- Purpose: pick up charge from a live 15 kV joint through rubber, so that a detector can show whether the cable is live.
- Datum: its own axis is X; x = 0 is the cable's axis.
- Live surface: a cylinder of radius 13 mm about the cable. Keep at least 8 mm of rubber to it.
- Earthed screen: a 30 mm round opening on this axis. Keep 2 mm of rubber to its edge.
- The surrounding rubber boss is moulded round the part and ends at x = 32.5.
- An earthing cap closes over it: floor at x = 37.5, with a central pip reaching back to x = 35.5 when free. The pip must be pressed by about 1 mm. Catches leave 30 mm clear.
- It must not pull out with cap or detector.
- Microamps only; 50,000 a year.

Pick-up grows with the area that faces the live cylinder, and the screen's opening limits that area. The buried flange is therefore 25.5 mm across, which leaves 2.25 mm of rubber to the opening's edge. It starts at x = 21.5, 8.5 mm from the live surface.

The same flange is the anchor. The boss closes round the 15.5 mm waist behind it, so the part cannot be pulled out without tearing the boss. At the other end, a 22 mm flange gives the detector a broad face at x = 36.5, which presses the cap's pip by 1 mm.

With microamps to carry, conductivity hardly matters, so aluminium serves; it is light and cuts fast. The spool is turned and parted from bar. Both flanges are 1.2 mm thick, and the groove is open to a plain blade. Chamfers of 0.5 mm take off the sharp outer corners.

CAD program (FreeCAD, mm):

```python
"""Electrode."""

import FreeCAD as App
import Part
from FreeCAD import Vector

ELECTRODE_X, ELECTRODE_LENGTH, ELECTRODE_D, FLANGE_D, FLANGE = 21.5, 15, 15.5, 22, 1.2
BURIED_FLANGE_D = 25.5
EDGE = 0.5


def outline(*corners):
    """A face in the plane of symmetry through corners (x, z)."""
    points = [Vector(x, 0, z) for x, z in corners]
    return Part.Face(Part.makePolygon(points + points[:1]))


x0, x1, r, waist = ELECTRODE_X, ELECTRODE_X + ELECTRODE_LENGTH, FLANGE_D / 2, ELECTRODE_D / 2
buried_r = BURIED_FLANGE_D / 2
# a spool: one flange is buried in the insulation, the other meets the cap
electrode = outline((x0, 0), (x0, buried_r - EDGE), (x0 + EDGE, buried_r), (x0 + FLANGE, buried_r), (x0 + FLANGE, waist),
                    (x1 - FLANGE, waist), (x1 - FLANGE, r), (x1 - EDGE, r), (x1, r - EDGE), (x1, 0)
                    ).revolve(Vector(0, 0, 0), Vector(1, 0, 0), 360)

result = electrode
Part.show(result)
```
